- Takes the torque of a small brushed motor to the first wheel of a gear train. Datum: the motor's front face.
- Motor shaft: 1.5 mm, ending at 4.5 mm with a 0.15 mm chamfer. Its boss reaches 1 mm.
- Wheel: brass, 48 teeth, module 0.3, profile shift −0.4, 20 degrees, between 3.5 and 4.7 mm. Its axis is 8.55 mm away.
- The motor goes in with the pinion already on it, through a 4.53 mm hole. Another gear's spindle ends at 5.15 mm above it.
- 7.3 mN m at stall, 17,900 rpm unloaded, greased.
- Made 30,000 times a year.

At 8.55 mm centres and module 0.3, a 48-tooth wheel leaves nine teeth for the pinion. A profile shift of +0.4 matches the wheel and keeps metal round the bore: the root circle is 2.19 mm, so the wall is 0.36 mm. Unshifted, it would be 0.24 mm.

The load is small, so free-cutting brass C360 is enough. It is turned from bar and hobbed.

The bore is 1.47 mm, a 0.03 mm press on the shaft. About 1.1 mm of full contact holds it; 20 MPa of grip with friction of 0.15 already gives 12 mN m.

At 1.8 mm long, the teeth overlap the 1.2 mm wheel on both sides. The tips are 3.5 mm across and pass the hole with 0.5 mm to spare each side.

The part in CadQuery (millimetres):

```python
"""Motor pinion. Its end toward the motor lies at z = 0, which is 3.1 mm in front of the motor's front face."""

import math
import cadquery as cq

PRESSURE_ANGLE, BACKLASH, SHIFT = 20, 0.02, 0.4  # each gear's share: a mesh bears centres 0.055 too close
MODULE, TEETH, TIP = 0.3, 9, 3.5                # the ratio of 12:64 at module 0.25, which needs a finer hob
GEAR_EDGE = 0.15
MOTOR_PINION_W = 1.8
MOTOR_SHAFT_D = 1.5
MOTOR_PINION_BORE = MOTOR_SHAFT_D - 0.03


def polar(r, degrees):
    return r * math.cos(math.radians(degrees)), r * math.sin(math.radians(degrees))


def turned(points):
    """A turned shape from (diameter, z) points, revolved about z."""
    section = cq.Workplane("XZ").polyline([(d / 2, z) for d, z in points]).close()
    return section.revolve(360, (0, 0, 0), (0, 1, 0))


def tooth_gap(m, teeth, shift, tip, length):
    """The gap between two involute teeth, with a rounded root; it lies on +x."""
    angle = math.radians(PRESSURE_ANGLE)
    pitch = m * teeth / 2
    base, root, out = pitch * math.cos(angle), pitch - m * (1.25 - shift), tip / 2 + 0.02
    start = max(base, root + m / 4)

    def involute(r):
        return math.sqrt((r / base) ** 2 - 1) - math.acos(base / r)

    def half_gap(r):
        tooth = (m * (math.pi / 2 + 2 * shift * math.tan(angle)) - BACKLASH) / (2 * pitch) + involute(pitch) - involute(r)
        return 180 / teeth - math.degrees(tooth)

    radii = [start + (out - start) * part for part in (0, 0.2, 0.55, 1)]
    foot = half_gap(start) * 0.6
    upper = [polar(r, half_gap(r)) for r in radii]
    lower = [polar(r, -half_gap(r)) for r in reversed(radii)]
    return (
        cq.Workplane("XY")
        .moveTo(*upper[0])
        .spline(upper[1:], includeCurrent=True)
        .lineTo(out + m, 0)
        .lineTo(*lower[0])
        .spline(lower[1:], includeCurrent=True)
        .spline([polar(root + m / 20, -foot), (root, 0), polar(root + m / 20, foot), upper[0]], includeCurrent=True)
        .close()
        .extrude(length)
    )


def ring(bore, outside, length, c=GEAR_EDGE):
    """A bored blank from z = 0 to length; outside is its profile, and the bore is chamfered by c at both ends."""
    return turned([(bore + 2 * c, 0), *outside, (bore + 2 * c, length), (bore, length - c), (bore, c)])


def plain_profile(d, length, c=GEAR_EDGE):
    return [(d - 2 * c, 0), (d, c), (d, length - c), (d - 2 * c, length)]


MOTOR_PINION_PROFILE = plain_profile(TIP, MOTOR_PINION_W)

pinion = ring(MOTOR_PINION_BORE, MOTOR_PINION_PROFILE, MOTOR_PINION_W)
gap = tooth_gap(MODULE, TEETH, SHIFT, TIP, MOTOR_PINION_W)
for i in range(TEETH):  # a tooth lies on +x
    pinion = pinion.cut(gap.rotate((0, 0, 0), (0, 0, 1), (i + 0.5) * 360 / TEETH))

result = pinion
```
